- Keeps splashes and sweat out where a hip drive comes through the cover of a worn exoskeleton.
- It lies between a flat metal bracket and a plastic liner, 0.6 mm apart when screwed up.
- Datum: hip axis; x forward, y up.
- Through it pass the drive's fixed nose, 41 mm across, and two fixed bushes, 9 mm across, at radius 25.5 mm, at 85 and 175°.
- Six flush screw heads, in countersinks 6.9 mm across, lie on the same radius and should be covered.
- Room out to a radius of 33 mm at the bushes; below and in front, the bracket ends at 31 mm.
- Nothing rotates against it. Each product has a left and a right hip: 4,000 a year.

A static splash seal in a thin flat gap suits soft closed-cell foam, die cut with an adhesive face. At 1 mm free thickness, the 0.6 mm gap squeezes it by 40%.

Squeeze alone seals the faces but not the round parts. The holes are therefore 0.8 mm undersize, 40.2 and 8.2 mm, and the foam stretches round nose and bushes.

The ring's outer radius is 30.5 mm, 0.5 mm inside the bracket's edge. The countersinks reach 28.95 mm, so they lie fully covered. At the bushes that ring would leave less than 1 mm of foam outside the hole, so a lobe of 7 mm radius widens it to 2.9 mm. Between nose and bush only 1.3 mm remains, which needs care when it is stretched on. The bushes must already stand in the bracket then: pushed in later, their square shoulders would trap 0.4 mm of foam all round and not seat on the metal.

The outline is symmetrical about the line midway between the bushes. The same blank therefore fits both hips, with its adhesive face on the bracket each time.

The part in CadQuery (millimetres):

```python
"""Nose gasket."""

from math import cos, radians, sin
import cadquery as cq


def sind(angle):
    return sin(radians(angle))


def cosd(angle):
    return cos(radians(angle))


def polar(radius, angle):
    return radius * cosd(angle), radius * sind(angle)


FLEXION, EXTENSION = 110, 30
CLOCK = 90 + (FLEXION - EXTENSION) / 2   # the drive's x axis points away from the middle of the swing
BRACKET_R = 31
NOSE_GASKET_T = 1
NOSE_GASKET_HUG = 0.4
NOSE_GASKET_LOBE = 7
NOSE_D = 41
MOUNT_R, STOP_ANGLES = 25.5, (45, -45)
STOP_BUSH = (4.2, 6.4, 9)
STOP_SCREWS = [polar(MOUNT_R, CLOCK + angle) for angle in STOP_ANGLES]


def nose_gasket_outline():
    """Round the drive's nose and over the mounting screws, x forward and y up; a lobe passes each stop bush."""
    return (
        cq.Sketch()
        .circle(BRACKET_R - 0.5)
        .push(STOP_SCREWS)
        .circle(NOSE_GASKET_LOBE)
        .reset()
        .clean()
    )


NOSE_GASKET_HOLES = [((0, 0), NOSE_D - 2 * NOSE_GASKET_HUG), *((bush, STOP_BUSH[2] - 2 * NOSE_GASKET_HUG) for bush in STOP_SCREWS)]

gasket = cq.Workplane("XY").placeSketch(nose_gasket_outline()).extrude(NOSE_GASKET_T)
for at, d in NOSE_GASKET_HOLES:
    gasket = gasket.faces(">Z").workplane(origin=(0, 0, 0)).pushPoints([at]).hole(d)

result = gasket
```
